This piece joins a clamp's guide block to the arm's tube, which runs beside and above it. Take the centre of the block's bolt pattern as datum, "back" being towards the robot frame.

- Block, below: four M10 threads on a 40 mm square; two 6 mm dowels, 24 mm to each side, standing 8 mm up.
- Tube, on top: aluminium, 50 mm square, running back from 53 mm, centreline 85 mm to the side. It gets welded on.
- Tube's end cover, 5 mm thick, just ahead of it, and a 5 mm rib from 21 to 48 mm back, 102 to 107 mm to the side. Both stand on your piece.

The tube may sit up to 20 mm above the block. Worst load: 739 N along the slide, 166 mm out on the side away from the tube and 41 mm below the block's top. Quantity: 24 a year.

The tube lies to one side of the block, so the piece is a flat plate that steps sideways: a 60 mm wide foot, then a 50 mm wide seat that carries the tube for 48 mm. It is 6061-T6, which welds to the tube, and 16 mm thick.

The load bends the plate mainly in its own plane, where it is stiffest. The weakest section is just ahead of the tube: 739 N x 251 mm over 6,670 mm³ in that plane, plus 739 N x 49 mm over 2,130 mm³ across it, gives about 45 MPa with the rib left out. The inner corner between foot and tube seat has a 28 mm radius, so the stress isn't gathered at a notch.

The outline is milled. Welding distorts the plate, so the foot's face and holes are finished after it. The bolts get 11 mm holes. The dowel holes are reamed to 6.05 mm, 9 mm deep, so the block slips on by hand and the dowels, 8 mm proud, don't touch bottom. A 36 mm hole opens the middle of the foot.

The part in build123d (millimetres):

```python
"""Neck plate."""

import math
from typing import NamedTuple
from build123d import *

COARSE = {2.5: 0.45, 5: 0.8, 6: 1.0, 8: 1.25, 10: 1.5}  # ISO 261 pitches
CORE = {5: 4.2, 6: 5.0, 8: 6.8, 10: 8.5}
CLEAR = {5: 5.5, 6: 6.6, 8: 9, 10: 11}  # ISO 273, medium
LEAD_IN = 0.5
DRILL_POINT = 140
REAM_STOCK = 0.2
SLIP = 0.05
DOWEL_D = 6
FOOT_X, FOOT_W, FOOT_PITCH, FOOT_HOLE = -36, 60, 40, 36
FOOT_DOWELS = 48
NECK_T, NECK_R, NECK_KNEE, NECK_TOE = 16, 28, 47, -18
NECK_END = 65
TUBE = 50
TUBE_Y = 85
TOP = (0, 0, 1)
BOTTOM = (0, 0, -1)
UP = (Align.CENTER, Align.CENTER, Align.MIN)
DOWN = (Align.CENTER, Align.CENTER, Align.MAX)


class Holes(NamedTuple):
    """Like holes in one face. kind: drill, tap, ream, or bore (flat floor, or through)."""
    kind: str
    d: float
    depth: float
    face: tuple
    at: list
    through: bool = False
    angle: float = DRILL_POINT

    @property
    def pilot(self):
        return CORE[self.d] if self.kind == "tap" else round(self.d - REAM_STOCK, 1) if self.kind == "ream" else self.d

    @property
    def pilot_depth(self):
        return self.depth + (2 * COARSE[self.d] if self.kind == "tap" else 0.7 if self.kind == "ream" else 0)

    @property
    def point(self):
        return self.pilot / 2 / math.tan(math.radians(self.angle / 2))


def sink(*sets):
    """Cuts holes into the part that is being built; fits get a lead-in, blind holes the drill's point."""
    for holes in sets:
        with Locations(*[Plane(at, z_dir=holes.face) for at in holes.at]):
            Cylinder(holes.d / 2, holes.depth, align=DOWN, mode=Mode.SUBTRACT)
            if holes.kind in ("ream", "bore"):
                Cone(holes.d / 2, holes.d / 2 + LEAD_IN, LEAD_IN, align=DOWN, mode=Mode.SUBTRACT)
            if holes.kind != "bore" and not holes.through:
                Cylinder(holes.pilot / 2, holes.pilot_depth, align=DOWN, mode=Mode.SUBTRACT)
                with Locations((0, 0, -holes.pilot_depth)):
                    Cone(0, holes.pilot / 2, holes.point, align=DOWN, mode=Mode.SUBTRACT)


def outline(corners):
    """A face through corners (u, v) or (u, v, radius)."""
    with BuildSketch() as sketch:
        with BuildLine():
            Polyline(*[c[:2] for c in corners], close=True)
        make_face()
        for u, v, radius in (c for c in corners if len(c) == 3):
            fillet(sketch.vertices().sort_by_distance((u, v, 0))[0], radius)
    return sketch.sketch


def square(pitch):
    return [(u * pitch / 2, v * pitch / 2) for u, v in ((-1, -1), (1, -1), (1, 1), (-1, 1))]


NECK = [(-FOOT_W / 2, -FOOT_W / 2), (FOOT_W / 2, -FOOT_W / 2), (FOOT_W / 2, TUBE_Y - TUBE / 2, NECK_R),
        (NECK_END - FOOT_X, TUBE_Y - TUBE / 2), (NECK_END - FOOT_X, TUBE_Y + TUBE / 2),
        (NECK_TOE - FOOT_X, TUBE_Y + TUBE / 2), (-FOOT_W / 2, NECK_KNEE)]
NECK_BOLTS = Holes("drill", CLEAR[10], NECK_T, BOTTOM, [(x, y, 0) for x, y in square(FOOT_PITCH)], True)
NECK_DOWELS = Holes("ream", DOWEL_D + SLIP, 9, BOTTOM, [(0, y * FOOT_DOWELS / 2, 0) for y in (-1, 1)])

with BuildPart() as neck:
    extrude(outline(NECK), amount=NECK_T, dir=TOP)
    Cylinder(FOOT_HOLE / 2, NECK_T, align=UP, mode=Mode.SUBTRACT)
    sink(NECK_BOLTS, NECK_DOWELS)

result = neck.part
```
